Design the forearm between the elbow and the wrist gearbox of a bomb disposal robot. Datum: the elbow end of the part, on its axis.

**Elbow end.** Two fork plates grip it, 44 mm apart inside. Each has four M5 screws, at 10 and 36 mm, 15 mm either side of the axis. They go into a plug inside.

**Wrist end, at 251 mm.** The gearbox has a 45.7 × 39.7 mm spigot, 22 mm long, with two M4 threads in each broad side at 243 mm, 17 mm either side of the axis. Its motor reaches 132 mm back into the forearm and has a 36 mm square flange.

**One broad side** carries a cable socket at 64 mm (25.7 mm hole, 38 mm flange inside), a 14 mm grommet for 2 mm walls at 91 mm, and a 5 mm press-in vent at 210 mm.

The elbow bends it with up to 80 N·m, parallel to the broad sides. Rain, mud; low mass matters. Thirty a year.

The forearm is a beam and also the motor's housing, so a closed tube fits both. I take 50 × 44 mm rectangular tube of 6061-T6 with 2 mm walls, sawn to 251 mm and drilled in a jig. That is no stock size, so it must be extruded to order, with no minus tolerance on its inside, or the spigot jams. Thirty a year take under 8 m, so one small run lasts for years. The 44 mm fits between the fork plates. Inside, 46 × 40 mm takes the spigot with 0.15 mm of play a side, and clears the motor's flange and the socket's.

The 50 mm side stands in the plane of bending. With a section modulus of about 5,200 mm³, 80 N·m gives 15 MPa, so the thin wall is ample.

Socket and grommet holes sit in the middle of a broad side, where lifting hardly stresses the wall. Both broad sides have the same screw holes: 5.5 mm at the elbow, 4.5 mm at the wrist. The vent's hole is 10 mm off the axis.

CAD program (CadQuery, mm):

```python
"""Forearm tube. X runs along its axis and starts level with the elbow's joint: the tube's elbow end, the brief's datum, lies at x = 90. The broad sides face up and down Z."""

import cadquery as cq


def grid(xs, ys):
    return [(x, y) for x in xs for y in ys]


CLEAR = {4: 4.5, 5: 5.5}  # ISO 273 medium
GROMMET_HOLE = 14
VENT_HOLE = 5  # pressed in; its membrane lets a sealed room breathe
SHEET = 2

# Wrist drive
neck, drive_tube = 38, 50
tube_screws = grid((-46,), (-17, 17))

# Link
width, corner = 44, 3
length, root = 379, 90
screw, screws = 5, grid((100, 126), (-15, 15))
socket, grommet, vent = 154, 181, (300, 10)
SOCKET_HOLE = 25.7  # MIL-DTL-38999 series III jam nut receptacle, shell 13

tube_length = length - neck - root
end = cq.Workplane("YZ", origin=(root, 0, 0))

bore = (
    end.rect(drive_tube - 2 * SHEET, width - 2 * SHEET)
    .extrude(tube_length)
    .edges("|X")
    .fillet(corner - SHEET)
)
tube = (
    end.rect(drive_tube, width)
    .extrude(tube_length)
    .edges("|X")
    .fillet(corner)
    .cut(bore)
)

top = cq.Workplane("XY", origin=(0, 0, width / 2))
tube = (
    tube.copyWorkplane(top)
    .pushPoints(screws)
    .hole(CLEAR[screw])
    .copyWorkplane(top)
    .pushPoints([(length + x, y) for x, y in tube_screws])
    .hole(CLEAR[4])
    .copyWorkplane(top)
    .pushPoints([(socket, 0)])
    .hole(SOCKET_HOLE, SHEET)
    .copyWorkplane(top)
    .pushPoints([(grommet, 0)])
    .hole(GROMMET_HOLE, SHEET)
    .copyWorkplane(top)
    .pushPoints([vent])
    .hole(VENT_HOLE, SHEET)
)

result = tube
```
